The robot's main switch needs something for a wet thumb to turn. Distances run outward along the switch's axis, from the outer face of the panel it is mounted in.

- Switch: a 12 mm barrel ends at 8 mm. From it comes a 6 mm shaft that ends at 17.5, with a knurl that stands 0.3 mm proud. It turns 60 degrees, and the user should see from the side whether it is off.
- Side cover: inner face at 16, outer face at 18.5, with an upright slot 11.3 mm wide in front of the shaft. The cover goes on after this part, and the part must not come out through it.
- Room: up to 25 mm outside the cover.

It sticks out, so it meets pool walls. The robot weighs 5.5 kg, or about 12 kg with the water in it, and moves at 0.2 m/s, a knock of 0.24 J that must not reach the switch as a hard blow. Sun and chlorinated water. We build 20,000 robots a year, with one each.

A rigid knob would pass each knock straight to the switch's shaft. I mould this one in TPU of about 60 Shore D, which bends under the blow yet still turns the switch. It must be a UV-stabilised polyether grade, since polyester TPU breaks down in water.

Outside the cover it is a flat blade, 6.5 mm thick and about 10 wide, which a thumb can grip wet. Level means off. The round neck, 10.3 mm across, turns in the 11.3 mm slot with 0.5 mm to spare each side. Behind the cover a 16 mm flange, wider than the slot, keeps the knob in.

The bore is 9 mm deep and tapers from 6.04 to 5.9 mm, so the shaft's knurl bites about 0.3 mm into it. A core 5 x 2.4 mm runs on into the blade and leaves walls of 2 to 2.7 mm, which cool evenly and let the blade flex. The mould parts at the flange.

CAD program (CadQuery, mm):

```python
"""Switch knob, drawn along z, which runs outward from the robot's middle: the panel's outer face is at z = 157."""

import math
import cadquery as cq

THIN = 2.0
PEG_T = 6.5
PEG_W = 10.4
PEG_ROOT = 176.5
PEG_TIP = 195
KNOB_X = 165.5
KNOB_FLANGE_X = 170.4
KNOB_SHAFT = 6
KNOB_SEAT = 9


def turned(profile):
    """A profile of (radius, height) revolved about z."""
    return cq.Workplane("XZ").polyline(profile).close().revolve(360, (0, 0), (0, 1))


def peg(start):
    """A round neck from z = start, which runs in the side cover's slot, and a flat blade."""
    r = (PEG_W - 0.5) / 2
    neck = turned([(0, start), (r + 0.009 * (PEG_TIP - start), start), (r, PEG_TIP), (0, PEG_TIP)])
    flats = [(PEG_W, PEG_ROOT - 7), (PEG_T / 2 + 0.15, PEG_ROOT), (PEG_T / 2, PEG_TIP - 0.5), (PEG_T / 2 - 0.5, PEG_TIP)]
    blade = (
        cq.Workplane("YZ")
        .polyline([*flats, *[(-y, z) for y, z in flats[::-1]]])
        .close()
        .extrude(PEG_W, both=True)
    )
    return neck.intersect(blade)


def peg_core(start):
    return (
        cq.Workplane("XY", origin=(0, 0, start))
        .placeSketch(cq.Sketch().rect(5, 2.4).vertices().fillet(1))
        .extrude(PEG_TIP - THIN - start, taper=math.degrees(math.atan(0.009)))
    )


def make_switch_knob():
    """A thumb turn: its blade lies level when off. It is soft, so a knock bends it, and its flange is shut in behind the side cover."""
    r = KNOB_SHAFT / 2
    body = turned([
        (0, KNOB_X),
        (PEG_W / 2, KNOB_X),
        (PEG_W / 2 + 0.1, KNOB_FLANGE_X),
        (8, KNOB_FLANGE_X),
        (8, KNOB_FLANGE_X + THIN),
        (0, KNOB_FLANGE_X + THIN),
    ])
    seat = turned([
        (0, KNOB_X),
        (r + 0.4, KNOB_X),
        (r + 0.02, KNOB_X + 0.4),
        (r - 0.05, KNOB_X + KNOB_SEAT),
        (0, KNOB_X + KNOB_SEAT),
    ])
    return body.union(peg(KNOB_FLANGE_X)).cut(seat).cut(peg_core(KNOB_X + 1))


result = make_switch_knob()
```
